Design the sliding piece that turns a connecting rod's swing into straight motion in a plunger pump. Lengths run forward from the axis of the pin that joins it to the rod.

- It slides 30 mm in a 36 mm bore of an aluminium case, 1,500 times a minute, in splash oil.
- Rod end: 24 mm across, 16 mm wide, swinging 8.2° each way.
- Pin: hardened, 14.03 mm in diameter and 29 mm long. It is fixed in this piece and must not touch the bore.
- Plunger rod in front: a 12.03 mm tenon, 10 mm long, behind a 20 mm shoulder that bears at +25 mm.
- Push 6.55 kN; side thrust 0.94 kN, square to the pin.
- At the front of the stroke a seal washer stands at +28 mm. The space there is closed, so oil and air must get past.

Yearly need: 4,500.

Phosphor bronze runs well against an aluminium bore in oil, so the body needs no separate liner. It is turned and milled from bar, 35.95 mm in diameter and 40 mm long. Two flats, 29 mm apart, let the pin finish flush and clear of the bore. They lie at the sides, away from the thrust, which presses on the round top and bottom with 940 / (29 × 38) = 0.85 MPa.

A pocket 18 mm wide and 29 mm deep takes the rod end with 1 mm free on each side and 2 mm in front. That leaves an 11 mm floor for the 10 mm tenon. The tenon and the pin are both 0.03 mm tight in their holes.

Without a way past, the piece would pump oil against the seal ahead of it. The flats give one way. Two kidney slots through the floor give another, and they start just outside the plunger rod's 20 mm shoulder, which therefore can't cover them.

The model, in CadQuery:

```python
"""Crosshead. z runs forward from its rear face, so the pin's axis lies at z = 15. Oil and air pass along its flats and through its slots, so that it doesn't pump against the rod seal."""

import math

import cadquery as cq

EDGE, LEAD = 0.5, 1  # chamfers: an edge break and a lead-in
RUN = 0.05
GUIDE_D = 36
WRIST_BORE = 14
WRIST_Z = 15
WRIST_L = 29
CROSSHEAD_L, POCKET = 40, (30, 18, 5.5, 29)  # pocket: height, width, corner, depth
VENT_W, VENT_R, VENT_ARC = 4, 12.5, 60  # two kidney slots
TENON_D = 12


def polar(radius, angle):
    a = math.radians(angle)
    return radius * math.cos(a), radius * math.sin(a)


body = (
    cq.Workplane("XY")
    .circle((GUIDE_D - RUN) / 2)
    .extrude(CROSSHEAD_L)
    .edges("%CIRCLE")
    .chamfer(LEAD)
    .intersect(cq.Workplane("XY").box(GUIDE_D, WRIST_L, CROSSHEAD_L, centered=(True, True, False)))
)

pocket = (
    cq.Workplane("XY")
    .box(POCKET[0], POCKET[1], POCKET[3], centered=(True, True, False))
    .edges("|Z")
    .fillet(POCKET[2])
)
body = body.cut(pocket)

inner, outer = VENT_R - VENT_W / 2, VENT_R + VENT_W / 2
vent = (
    cq.Workplane("XY")
    .moveTo(*polar(inner, -VENT_ARC / 2))
    .threePointArc((inner, 0), polar(inner, VENT_ARC / 2))
    .tangentArcPoint(polar(outer, VENT_ARC / 2), relative=False)
    .threePointArc((outer, 0), polar(outer, -VENT_ARC / 2))
    .tangentArcPoint(polar(inner, -VENT_ARC / 2), relative=False)
    .close()
    .extrude(CROSSHEAD_L)
)
for side in (0, 180):
    body = body.cut(vent.rotate((0, 0, 0), (0, 0, 1), side))

body = (
    body.faces(">Z")
    .workplane(origin=(0, 0, CROSSHEAD_L))
    .cskHole(TENON_D, TENON_D + 2 * EDGE, 90)
)

wrist = cq.Workplane("XZ").center(0, WRIST_Z).circle(WRIST_BORE / 2).extrude(WRIST_L, both=True)
result = body.cut(wrist)
```
